Five hoses come up into a channel in a granite slab and go on as a rolling loop. This piece is the lower half of the clamp where the loop is anchored.

Datum: channel floor, x along the hoses. The channel's walls are at y −45.5 and 79.5. The hoses are 8 mm across, with centres at z 10 and y −32, −16, 0, 16 and 32. An upper half, 24 mm long and 82 wide, closes on z 10. It is drawn down by two M4 screws at x 0, y ± 8, which reach 8 mm below that level. The floor has two M6 threads at x ± 17, y 58. All work is done from above, and the hoses must come out without unscrewing this piece. The loop tugs along x with less than 50 N. 24 a year, cleanroom.

The floor threads lie beside the hoses, so the piece is a T lying flat: a stem 24 mm long under the hoses and a foot of 54 x 26 mm over the two M6 screws. They stay clear of the upper half, and the hoses can be lifted out while the foot stays put. The inner corners of the T have a 7 mm radius, which a cutter leaves anyway.

It is milled from 6061 and anodised. The block is 10 mm thick, up to the hoses' centres. Each groove is 3.85 mm deep, so with an equal half above, a hose is squeezed by 0.3 mm: held, but not throttled.

The M4 threads go right through, on the lands between grooves. A land is 8 mm wide, which leaves 2 mm of metal on each side of the thread. The piece spans y −41 to 71 and clears both walls.

CAD program (OpenSCAD, mm):

```openscad
// Channel clamp, lower half. The fixed end of a rolling loop: five hoses lie between it and the upper half. z = 0 is the channel's floor.

$fn = 96;

CHANNEL_H = -60;
PORT_PITCH = 16;
CHANNEL_CLAMP_L = 24;
CHANNEL_CLAMP_W = 82;
LOOP_LOW_H = [-50, -26];
// beside the lines; its screws leave sound stone between their inserts
CHANNEL_FOOT_L = 54;
CHANNEL_FOOT_Y = [45, 71];
CHANNEL_FOOT_PITCH = 34;
SQUEEZE = 0.3;  // a line's clamp is so much narrower than the line
M6_CLEARANCE = 6.6;
CAP_SCREW_D = 4;
CORNER_R = 2;
FOOT_FILLET_R = 7;
eps = 0.01;

function mid(pair) = (pair[0] + pair[1]) / 2;
function span(pair) = pair[1] - pair[0];
function about(size, middle = 0) = [middle - size / 2, middle + size / 2];
function row(count, pitch, middle = 0) =
    [for (k = [0 : count - 1]) middle + (k - (count - 1) / 2) * pitch];

HOSE_LEVEL = LOOP_LOW_H[0] - CHANNEL_H;
CHANNEL_HOSES = [for (y = row(5, PORT_PITCH)) [y, 8]];

module rectangle(x, y) {
    translate([x[0], y[0]])
        square([span(x), span(y)]);
}

module outline() {
    // outer corners
    offset(r = CORNER_R) offset(delta = -CORNER_R)
        // inner corners between stem and foot
        offset(r = -FOOT_FILLET_R) offset(delta = FOOT_FILLET_R)
            union() {
                rectangle(about(CHANNEL_CLAMP_L), [-CHANNEL_CLAMP_W / 2, mid(CHANNEL_FOOT_Y)]);
                rectangle(about(CHANNEL_FOOT_L), CHANNEL_FOOT_Y);
            }
}

module through_hole(x, y, d) {
    translate([x, y, -eps])
        cylinder(d = d, h = HOSE_LEVEL + 2 * eps);
}

// Half of each line's seat, along x in the top face of a clamp at z, as a ball cutter leaves it. Lines are y and diameter.
module line_grooves(lines, z, length) {
    for (line = lines) {
        r = ceil(line[1] / 2);
        translate([0, line[0], z + r - (line[1] - SQUEEZE) / 2])
            rotate([0, 90, 0])
                cylinder(r = r, h = length + 2 * eps, center = true);
    }
}

difference() {
    linear_extrude(HOSE_LEVEL)
        outline();
    line_grooves(CHANNEL_HOSES, HOSE_LEVEL, CHANNEL_CLAMP_L);
    for (x = about(CHANNEL_FOOT_PITCH))
        through_hole(x, mid(CHANNEL_FOOT_Y), M6_CLEARANCE);
    for (y = about(PORT_PITCH))
        through_hole(0, y, CAP_SCREW_D);
}
```
